Cameras and other loads of up to 2 kg hang under a drone's nose on a plate that is exchanged by hand, and a hard landing makes them pull with about 240 N at the mount's centre. From there, with y to the tail, the belly carries four 6 mm studs at (±37.5, −24) and (±28, 40), with 10 mm heads 2.7 mm below it, and a 4.4 mm hole at (0, −58) for the pin of a spring plunger with an 8 mm knurled shank; the plate must slide 7 mm tailward to mate a plug, whose two M2 threads are 15 mm apart at y = 30. Rubber dampers with 7 mm necks stand on a 48 mm square, a 35 mm motor passes through the middle, and 100 plates are needed a year.

Exchange by hand calls for keyholes. Each has a 10.8 mm entry for the stud's head and a 6.6 mm slot that runs 7 mm forward of it, so the plate goes up, slides tailward and hangs on the heads. The front studs stand wider than the rear ones, so it fits one way round only. The plunger, pressed into a reamed 8 mm hole at the front, then stops it from sliding forward again.

The plate is 2.5 mm aluminium, which leaves 0.2 mm of play under the heads. A landing puts about 75 N on each front stud, as these are nearer the load. With 13.5 mm to the nearest damper and 24 mm of width that is 41 MPa, far below the yield of 6061-T6.

A 42 mm hole clears the motor by 3.5 mm all round. The outline follows the studs, dampers and plunger and leaves out the rest. Everything is flat, so it is laser-cut without tooling; only the plunger's hole needs reaming.

CAD program (CadQuery, mm):

```python
"""Payload plate. Goes up over four studs and slides toward the tail, which mates its plug and lets its plunger spring into the hull."""

import cadquery as cq

SHEET = 2.5  # the plate's thickness
CLEAR_M2 = 2.4
LATCH_SHANK_D = 8
DAMPER_PITCH = 48
DAMPER_NECK = 7
STUD_D = 6
SLIDE = 7
STUD_PLAY = 0.6
KEYHOLE_D = 10.8
STUDS = [(side * x, y) for x, y in ((37.5, -24), (28, 40)) for side in (-1, 1)]  # the pairs differ, so the plate goes on one way only
MOUNT_PLAN = [(9, -67), (13, -36), (46, -32), (46, -8), (31, 2), (31, 30), (37, 36), (37, 56), (19, 56), (15, 36)]
MOUNT_HOLE_D, LOCK_Y = 42, -58
CONNECTOR_Y = 30
CONNECTOR_HOLES = 15


def both_sides(half):
    """A whole outline from its +x half."""
    return [*half, *[(-x, y) for x, y in reversed(half)]]


CONNECTOR_SCREWS = both_sides([(CONNECTOR_HOLES / 2, CONNECTOR_Y)])

plate = (
    cq.Workplane("XY")
    .polyline(both_sides(MOUNT_PLAN))
    .close()
    .extrude(SHEET)
    .edges("|Z")
    .fillet(4)
)

plate = (
    plate.faces(">Z")
    .workplane(origin=(0, 0, 0))
    .pushPoints([(0, 0)])
    .hole(MOUNT_HOLE_D)
    .rarray(DAMPER_PITCH, DAMPER_PITCH, 2, 2)
    .hole(DAMPER_NECK)
    .pushPoints([(0, LOCK_Y)])
    .hole(LATCH_SHANK_D)
    .pushPoints(CONNECTOR_SCREWS)
    .hole(CLEAR_M2)
    .pushPoints([(x, y + SLIDE) for x, y in STUDS])
    .hole(KEYHOLE_D)
    .pushPoints([(x, y + SLIDE / 2) for x, y in STUDS])
    .slot2D(SLIDE + STUD_D + STUD_PLAY, STUD_D + STUD_PLAY, 90)
    .cutThruAll()
)

result = plate
```
